A mobile robot's front wheel units hang under its chassis plate, 8 mm lower than the plate's underside. Something must fill that gap along each side of a unit.

- Above: the chassis plate, with two M8 threads 120 mm apart.
- Below: the wheel unit's 12 mm plate, with 9 mm holes on the same axes. Its edge lies 16 mm outboard of the screw line and 18 mm past each screw, with 12 mm corner radii.
- Inboard, an opening in the chassis plate starts 18.7 mm from the screw line.
- One wheel presses up with at most 4 kN, shared by two of these pieces.
- It must stay with the chassis when a wheel unit is changed.
- Wet, dusty floors.
- 600 a year.

The piece only carries pressure and sets a height, so it is a flat bar of 8 mm S235, laser-cut and welded under the chassis plate. The sheet's own thickness makes the gap, and no face needs machining.

One bar spans both screws. Loose spacers would do the same job, but they would fall out at every wheel change. It is 148 × 28 mm, which leaves 14 mm from each screw axis to the edge. That stays 2 mm inside the wheel unit's edge and 4.7 mm clear of the opening.

The corners have a 6 mm radius. Left square, they would stand almost 1 mm outside the lower plate's rounded corners.

The two holes are 9 mm, so the screws still find their threads if the bar shifts slightly in welding. At 2 kN on about 4,000 mm² the pressure is 0.5 MPa.

The part in CadQuery (millimetres):

```python
"""Module pad. It sets a front wheel unit 8 mm below the chassis plate. z is the height above the floor."""

import cadquery as cq


def corners(x, y):
    return [(x, y), (-x, y), (-x, -y), (x, -y)]


CHASSIS_Z = 303
MODULE_Z = 283
MODULE_BOLTS = corners(100, 60)
MODULE_TOP = MODULE_Z + 12
CLEAR = {3: 3.4, 4: 4.5, 5: 5.5, 6: 6.6, 8: 9, 10: 11}

y = MODULE_BOLTS[0][1]
result = (
    cq.Workplane("XY", origin=(0, 0, MODULE_TOP))
    .rect(28, 2 * (y + 14))
    .extrude(CHASSIS_Z - MODULE_TOP)
    .edges("|Z")
    .fillet(6)
    .faces(">Z")
    .workplane(origin=(0, 0, CHASSIS_Z))
    .pushPoints([(0, -y), (0, y)])
    .hole(CLEAR[8])
)
```
